Fuses under the deck of an outdoor patrol robot are reached through an opening that this cover keeps dry. Measured from the opening's centre and the deck's top, an upstand of about 200 × 90 mm rises 14.5 mm, and four pillars with M4 threads rise 18 mm, at 115 mm to each side and 47.5 mm ahead and behind. A foam seal, 5 mm thick, goes between cover and upstand. People set tools down on it, up to 200 N. The deck leaves room for 152 mm to each side, 92 mm ahead, where cable plugs stand, and 90 mm behind. Production is 50 a year.

A flat lid would seal, but wind would drive rain straight at the foam. This one is a shallow tray turned upside down, 296 × 133 mm, whose lips hang down outside the upstand and end 0.5 mm above the deck. Water would have to rise 14.5 mm to get in.

The pillars set the height. The 2 mm top rests on them at 18 mm, so the 5 mm foam is pressed in by 1.5 mm however hard the screws are tightened.

The lips also carry the load. With 200 N in the middle, each long lip takes 100 N over the 230 mm between screws. That gives about 45 MPa in a 2 × 19.5 mm section, well below the sheet's yield.

It is laser cut from aluminium 5052, brushed at the edges, bent four times and powder coated. Small gaps at the corners let the lips fold without touching.

The part in CadQuery (millimetres):

```python
"""Hatch. The origin lies on the deck's top, 102.5 mm ahead of the opening's centre; +y points to the robot's rear."""

import cadquery as cq

UP = cq.Vector(0, 0, 1)
SIDES = (1, -1)


def corners(x, y):
    return [(a * x, b * y) for a in SIDES for b in SIDES]


CLEAR = {2.5: 2.9, 3: 3.4, 4: 4.5, 5: 5.5, 6: 6.6}  # ISO 273, medium
SKIN = 2
EDGE_BREAK = 0.25  # brushed onto the open edges of pieces that are too large to tumble
BRUSH_MISSES = 10  # edges up to this long, in the notches beside a lip, stay as cut
HATCH_X, HATCH_Y, HATCH_H = 148, (36, 169), 20


def flange(a, b, normal, t, length):
    """Bends a lip off the sheet's outer edge a-b, square and away from normal. Seen from outside, the sheet lies left of a-b."""
    along = b - a
    out = along.normalized().cross(normal)
    return (
        cq.Workplane(cq.Plane(a, out, normal.cross(out)))
        .moveTo(-1, 0)
        .lineTo(0, 0)
        .tangentArcPoint((2 * t, 2 * t), relative=False)
        .lineTo(2 * t, length)
        .lineTo(t, length)
        .lineTo(t, 2 * t)
        .tangentArcPoint((0, t), relative=False)
        .lineTo(-1, t)
        .close()
        .extrude(along.Length)
    )


HATCH_SCREWS = [(x, y + sum(HATCH_Y) / 2) for x, y in corners(115, 47.5)]
brushed = True

x, (y0, y1) = HATCH_X - 2 * SKIN, (HATCH_Y[0] + 2 * SKIN, HATCH_Y[1] - 2 * SKIN)
rim = [cq.Vector(a, b, HATCH_H) for a, b in ((-x, y0), (x, y0), (x, y1), (-x, y1))]
hatch = cq.Workplane("XY", origin=(0, y0, HATCH_H - SKIN)).box(2 * x, y1 - y0, SKIN, centered=(True, False, False))
for a, b in zip(rim, rim[1:] + rim[:1]):
    gap = (b - a).normalized()
    hatch = hatch.union(flange(a + gap, b - gap, UP, SKIN, HATCH_H - 0.5))
hatch = hatch.cut(
    cq.Workplane("XY", origin=(0, 0, HATCH_H)).pushPoints(HATCH_SCREWS).circle(CLEAR[4] / 2).extrude(-SKIN)
)
if brushed:
    # the lips' ends and lower edges; the chamfer runs on round the bends
    hatch = hatch.edges("|Z or <Z").filter(lambda e: e.Length() > BRUSH_MISSES).chamfer(EDGE_BREAK)

result = hatch
```
